An overload switch hangs on an upright plate, and the plate stands on a bent bracket. The switch trips within 2 mm of movement, so the plate must not give when somebody knocks it. Design the gusset that stiffens it.

Datum: the corner where the upright plate's front face meets the bracket's level base. The plate is 44 wide, 6.35 thick and 107 high; the switch is on its rear face, with its screws 89 up. Ahead of it, the bracket's flange starts 116 from the datum and leans back towards the plate at 16° from the upright. Its top is 53 up. The bend between base and flange has an inner radius of 6. Two M6 screws sit on the flange, 30 to each side of the middle.

It stands outdoors. Quantity: 150 a year.

One flat web on the centreline, laser-cut from 6.35 mm S235, ties all three faces together. It is welded to the base, the flange and the front of the plate, and stays well clear of the two M6 screws. Bracket, plate and web are painted after welding, against the weather.

The web is 35 mm high between plate and flange, which stops the bracket's bend from opening. From there a rib 10 mm deep runs on up the plate to 77 mm. Plate and rib together form a T that is about five times as stiff as the bare plate (4,900 against 940 mm⁴). A radius of 30 mm joins rib and web, so the stress does not gather in the corner.

The front lower corner is cut off, because a square one would foul the bracket's bend.

The part in CadQuery (millimetres):

```python
"""Switch gusset.

x runs forward, y up and z through the thickness. The origin is the whole machine's, on the floor;
the brief's datum lies at x 26.35, y 804.76.
"""

from math import cos, radians, tan
import cadquery as cq

T5 = 4.76
T6 = 6.35
PIVOT, LEAN = (130, 1140), 16  # a point on the axis of the mast, and its lean; the bracket's flange is screwed to the mast's rear face
MAST_D = 152.4
BRACKET_Z = 800
SWITCH_Z = 832


def mast_y(z, face):
    """The mast's front (1) or rear (-1) face at that height."""
    return PIVOT[0] + (PIVOT[1] - z) * tan(radians(LEAN)) + face * MAST_D / 2 / cos(radians(LEAN))


low, plate, rib = BRACKET_Z + T5, 20 + T6, BRACKET_Z + 40
flange = lambda z: mast_y(z, -1) - T5 / cos(radians(LEAN))

result = (
    cq.Workplane("XY")
    .polyline([
        (plate, low),
        (flange(low) - 12, low),
        (flange(low + 12), low + 12),
        (flange(rib), rib),
        (plate + 10, rib),
        (plate + 10, SWITCH_Z + 50),
        (plate, SWITCH_Z + 50),
    ])
    .close()
    .extrude(T6)
    .edges(cq.selectors.NearestToPointSelector((plate + 10, rib, T6 / 2)))
    .fillet(30)
    .edges(cq.selectors.NearestToPointSelector((plate + 10, SWITCH_Z + 50, T6 / 2)))
    .fillet(4)
)
```
